People must see into a glass water bath at up to 90 °C without touching the glass. This guard stands round its front and sides. x from the middle, y from the front, z from the bench.

- Hot panes: outer faces at x ±163 and y 16.
- Metal bands outside it: inner faces at x ±196 and y 4, corners of radius 12.
- The bath's floor plate inside it: edges at x ±190 and y 10, corners of radius 6.
- It stands on a ledge at z 23, under a deck at z 227, with a wall behind at y 235. These hold it; it must still be free to expand.
- It is lowered in over a fitted drain nut on the right: y 150 to 170, up to z 43.
- A socket body enters later from the right: y 101 to 131, z 213 to 221.
- 200 a year.

Clear, smooth all round and without a corner joint: that points to one sheet of acrylic, laser-cut flat and bent hot over a form at the two front corners. With 5 mm of thickness it fills the 6 mm slot between bands and floor plate and leaves 0.5 mm on either face. The inside corner radius is 6.5 mm.

Across its 391 mm, acrylic grows about 0.027 mm per kelvin. The 1 mm of play in total therefore allows 36 K, even if the metal stayed cold. It is 203 mm high, which leaves 1 mm under the deck.

Both notches are open at an edge. The lower one, 30 mm wide and up to z 47, slides down over the drain nut. The upper one, 36 mm wide from z 210, leaves room round the socket. Their inner corners are rounded, since acrylic cracks from sharp ones.

The part in build123d (millimetres):

```python
"""Window guard."""

import math
from build123d import *

HALF_W = 200
BATH_DEPTH = 235
TOP = 276
CORNER_R = 16
FOOT_H = 12
BASE_T = 8
BASE_TOP = FOOT_H + BASE_T
BAND_T = 4
FLANGE_T = 3
FLANGE_TOP = BASE_TOP + FLANGE_T
DECK_TOP = 235
DECK_T = 8
DECK_UNDER = DECK_TOP - DECK_T
WINDOW_T, WINDOW_PLAY = 5, 0.5
DRAIN_AT = (90, 160)
STRAP_Y = 116
PLUG_Z = 217
ADD, CUT = Mode.ADD, Mode.SUBTRACT
PLAN = Plane.XY
SIDE = Plane.YZ


def outline(corners):
    """A sketch from its corners (u, v) or (u, v, radius)."""
    points, runs = [Vector(c[0], c[1]) for c in corners], []
    for k, (p, c) in enumerate(zip(points, corners)):
        back, on = (points[k - 1] - p).normalized(), (points[(k + 1) % len(points)] - p).normalized()
        r, half = c[2] if len(c) > 2 else 0, math.radians(back.get_angle(on)) / 2
        runs.append([p + back * (r / math.tan(half)), p + (back + on).normalized() * (r / math.sin(half) - r), p + on * (r / math.tan(half))] if r else [p])
    edges = []
    for run, after in zip(runs, runs[1:] + runs[:1]):
        edges += [Edge.make_three_point_arc(*run)] if len(run) == 3 else []
        edges += [Edge.make_line(run[-1], after[0])] if (after[0] - run[-1]).length > 1e-6 else []
    return Face(Wire(edges))


def rectangle(us, vs, r=0):
    return outline([(us[0], vs[0], r), (us[1], vs[0], r), (us[1], vs[1], r), (us[0], vs[1], r)])


def about(middle, size):
    return middle - size / 2, middle + size / 2


def prism(plane, sketch, span, mode=ADD):
    """Extrudes a sketch over a span of the remaining product axis."""
    way = Vector(*map(abs, plane.z_dir))
    extrude(Pos(way * min(span)) * (plane * sketch), abs(span[1] - span[0]), dir=way, mode=mode)


def bent(path, t, r):
    """The section of a bent sheet: path is one face's corners, the metal lies to its left, r is the inside radius."""
    points = [Vector(*p) for p in path]
    ways = [(b - a).normalized() for a, b in zip(points, points[1:])]
    lefts = [Vector(-w.Y, w.X) for w in ways]
    near, far = [path[0]], [tuple(points[0] + lefts[0] * t)[:2]]
    for p, a, b, m, n in zip(points[1:], ways, ways[1:], lefts, lefts[1:]):
        inward, q = a.cross(b).Z > 0, p + (m + n) * (t / (1 + m.dot(n)))
        near.append((p.X, p.Y, r + t * inward))
        far.append((q.X, q.Y, r + t * (not inward)))
    return outline([*near, path[-1], tuple(points[-1] + lefts[-1] * t)[:2], *far[::-1]])


def bath_wall(inset, t):
    """The U that runs round the bath, inset from the outside."""
    x = HALF_W - inset
    return bent([(-x, BATH_DEPTH - 0.2), (-x, inset), (x, inset), (x, BATH_DEPTH - 0.2)], t, CORNER_R - inset - t)


top = DECK_UNDER - 2 * WINDOW_PLAY
with BuildPart() as part:
    prism(PLAN, bath_wall(BAND_T + WINDOW_PLAY, WINDOW_T), (FLANGE_TOP, top))
    prism(SIDE, rectangle(about(DRAIN_AT[1], 30), (0, 47), 4), (0, HALF_W), CUT)  # over the drain coupling
    prism(SIDE, rectangle(about(STRAP_Y, 36), (PLUG_Z - 7, TOP), 3), (0, HALF_W), CUT)  # round the sensor socket

result = part.part
```
